We need the outer end of a magnet's core tube, for a hydraulic pilot valve made at 3,000 a year. A 17.8 mm armature slides inside it in oil at up to 206 bar.

Positions along the axis, from the valve body's end face:

- **36 mm:** a non-magnetic sleeve ends, 23 mm outside. Its last 1.5 mm is bored 19.2 mm to centre this part. The joint is permanent and oil-tight.
- **56 mm:** the 12 mm head of a hand plunger rests here. Its 7.65 mm stem runs out to 73 mm and moves 3 mm inward. A 6 × 1 mm O-ring at 63 to 64.3 mm seals it.
- **53 to 56 mm:** the coil's flux washer, bored 23.3 mm, passes flux to the armature through this wall.
- **56 to 59 mm:** a 23 × 2.5 mm O-ring seals the coil on the outside.
- **61.2 to 74.2 mm:** an M20 × 1.5 nut holds the coil, at 5 N m.

The coil must slide on and off over the free end.

Flux must cross this wall between washer and armature, and the wall must also hold 206 bar. I turn it from 430, which is magnetic, resists corrosion and can be welded.

With 18 mm inside and 23 mm outside, the wall bears 20.6 × (11.5² + 9²)/(11.5² − 9²) = 86 MPa. A thin spigot, 19.15 mm in diameter, centres the tube in the sleeve and leaves a weld 1.9 mm deep. The oil's end load there is 20.6 × π/4 × 19.2² = 6.0 kN over 126 mm², or 47 MPa.

The bore ends in a floor at 56 mm, which stops the plunger's head. The 7.7 mm hole beyond it squeezes the small O-ring by 15%.

Outside, the full 23 mm runs to 59 mm to serve the coil's seal. A cone then drops to 19.5 mm, so that the coil and its ring slide on without catching. A 17.7 mm relief from 61 to 64 mm gives the threading tool its run-out.

The part in FreeCAD (millimetres):

```python
"""Guide tube."""

import FreeCAD as App
import Part
from FreeCAD import Vector

CHAMFER = 0.5
TUBE_D, TUBE_BORE, TUBE_FLOOR, TUBE_END = 23, 18, 56, 73
SLEEVE_AT = (24, 36)
SPIGOT_D = 19.2
SPIGOT_L = 1.5
SLIP = 0.05
NUT_THREAD = 20
RELIEF_D = 17.7
RELIEF_AT = (61, 64)
COIL_LEAD_IN = [(TUBE_D, RELIEF_AT[0] - 2), (NUT_THREAD - 0.5, RELIEF_AT[0])]
PLUNGER_BORE = 7.7


def turned(*outline):
    """A solid of revolution about z, from (diameter, z) corners."""
    points = [Vector(d / 2, 0, z) for d, z in outline]
    profile = Part.Face(Part.makePolygon(points + points[:1]))
    return profile.revolve(Vector(0, 0, 0), Vector(0, 0, 1), 360)


seam, (neck, thread) = SLEEVE_AT[1], RELIEF_AT

result = turned((TUBE_BORE, seam - SPIGOT_L), (SPIGOT_D - SLIP, seam - SPIGOT_L), (SPIGOT_D - SLIP, seam), (TUBE_D, seam),
                *COIL_LEAD_IN, (RELIEF_D, neck), (RELIEF_D, thread), (NUT_THREAD, thread),
                (NUT_THREAD, TUBE_END - 1), (NUT_THREAD - 2, TUBE_END), (PLUNGER_BORE, TUBE_END),
                (PLUNGER_BORE, TUBE_FLOOR + CHAMFER), (PLUNGER_BORE + 2 * CHAMFER, TUBE_FLOOR), (TUBE_BORE, TUBE_FLOOR))
Part.show(result)
```
